Design the support that stands under each of four points of a benchtop centrifuge weighing up to 18 kg. It attaches to a flat steel base, 2.66 mm thick, through a 4.5 mm hole. Nuts hang 7 mm below the base, with the ends of their three M6 studs 12.3 mm below it, and a fan draws air in from beneath, so at least 18 mm must stay free under those nuts. Each support carries about 45 N at rest, and more while the lid is pressed shut. It must not slip on a wet bench or come off when the machine is dragged, and no metal may touch the bench. Yearly need: 12,000.

Grip on a wet bench and 45 N of load suit a plain block of EPDM, compression moulded. At 27 mm high it leaves 20 mm under the nuts. Only their three studs reach 5.3 mm into that, too thin to hinder the air, and they end 14.7 mm above the bench. It widens from 25 mm at the sole to 29 mm at the base, which also gives the mould its draft, and the sole's edge is rounded by 2 mm.

A screw that clamped rubber would creep loose. So the 7 mm web at the top takes a steel spacer of the same length and 7 mm diameter: the M4 screw clamps washer, spacer and base, and the washer merely keeps the web from slipping off. The web's hole is 6.8 mm, so it grips the spacer during assembly.

Below the web a bore of 14 to 15 mm admits the 9 mm washer and the hex key. The screw's head ends about 15 mm above the bench.

The part in build123d (millimetres):

```python
"""Foot."""

from build123d import *

FOOT_D, FOOT_SOLE_D, FOOT_H, FOOT_WEB, FOOT_BORE = 29, 25, 27, 7, 14
SPACER_D = 7
UP = (Align.CENTER, Align.CENTER, Align.MIN)

with BuildPart() as foot:
    Cone(FOOT_SOLE_D / 2, FOOT_D / 2, FOOT_H, align=UP)
    fillet(foot.edges().filter_by(GeomType.CIRCLE).sort_by(Axis.Z)[0], 2)
    Cone(FOOT_BORE / 2 + 0.5, FOOT_BORE / 2, FOOT_H - FOOT_WEB, align=UP, mode=Mode.SUBTRACT)
    Hole(0.97 * SPACER_D / 2)  # grips its spacer

result = foot.part
```
